The operator's platform needs posts for its railing. Heights are from the deck's top surface. The deck is 4 mm plate, notched at each post, and the steel beams under it start right below the plate; the post stands on them, but three corner posts stand on the open tops of the platform's legs, 80 x 80 x 4 tube, flush with their outer faces. A 3 mm cap closes the post, and the cap's top is at 775.

A handrail of 40 mm square tube runs into the posts' sides, centred at 752. Two lower bars, 30 square, come in at 150 and 620. Some posts are corners, where rails arrive from two directions. Reckon with 300 N per metre of handrail, which puts 400 N on the most loaded post: at the head of the stair it bears half of a level span of 0.90 m and half of the stair's sloping one of 1.77 m. It stands indoors in a dusty hall and gets painted. 160 a year.

Rails arrive from any side, so I want the same flat face all round, as wide as the handrail: 40 x 40 square tube. Then every level rail is cut square and welded without coping.

The brief's heights make the railing too low. The deck lies 1,250 above the floor, and ISO 14122-3 asks for a handrail 1,100 above the deck; with the cap's top at 775, the handrail's top is at 772, which is 328 short. So I put the cap's top at 1,103, and the handrail's centre belongs at 1,080 instead of 752.

The post is a cantilever from the deck. 400 N at 1,100 mm makes 440 N m, and a 2 mm wall gives 3,540 mm³, so it bears 124 MPa. S235 yields at 235, and thin tube is light to handle and welds well to rails of similar wall.

Its length is 4 + 1,103 - 3 = 1,104 mm: down through the deck to the beams, and up to the cap. Going through the plate lets it be welded to beam and deck alike, 4 mm apart in height. Both ends are sawn square, and there are no holes.

The taller post asks something of its neighbours. I ask the designer of the handrails to raise them by the same 328, and to make the two posts at the stair's foot 328 longer too, or the sloping handrails end in the air above them. The lower bars can stay where they are: between the upper one and the handrail 425 is then clear, and the standard allows 500. The lead engineer has to correct the brief's 775 and 752 to match.

The three posts on the legs have only two of their four walls on steel; the other two hang over the leg's opening, held by the 4 mm deck alone. So I ask the legs' designer for a top plate of 80 x 80 x 10 on each of those legs, welded all round, with the leg cut 10 shorter for it. The plate's top is then level with the beams, and these three posts are the same as the others.

CAD program (OpenSCAD, mm):

```openscad
// Railing post. Its foot is on z = 0, which is 4 below the deck's top surface.

$fn = 96;

DECK_T = 4;
RAIL_TUBE = [40, 40, 2];
POST_CAP_T = 3;
RAILING_H = 1103;  // puts the handrail's top 1100 above the deck
eps = 0.01;

module rectangle_rounded(width, height, r) {
    offset(r = r)
        square([width - 2 * r, height - 2 * r], center = true);
}

// Rectangular tube along z.
module tube(section, length) {
    width = section[0];
    height = section[1];
    wall = section[2];
    difference() {
        linear_extrude(length)
            rectangle_rounded(width, height, 1.5 * wall);
        translate([0, 0, -eps])
            linear_extrude(length + 2 * eps)
                rectangle_rounded(width - 2 * wall, height - 2 * wall, wall / 2);
    }
}

module railing_post() {
    tube(RAIL_TUBE, DECK_T + RAILING_H - POST_CAP_T);
}

railing_post();
```
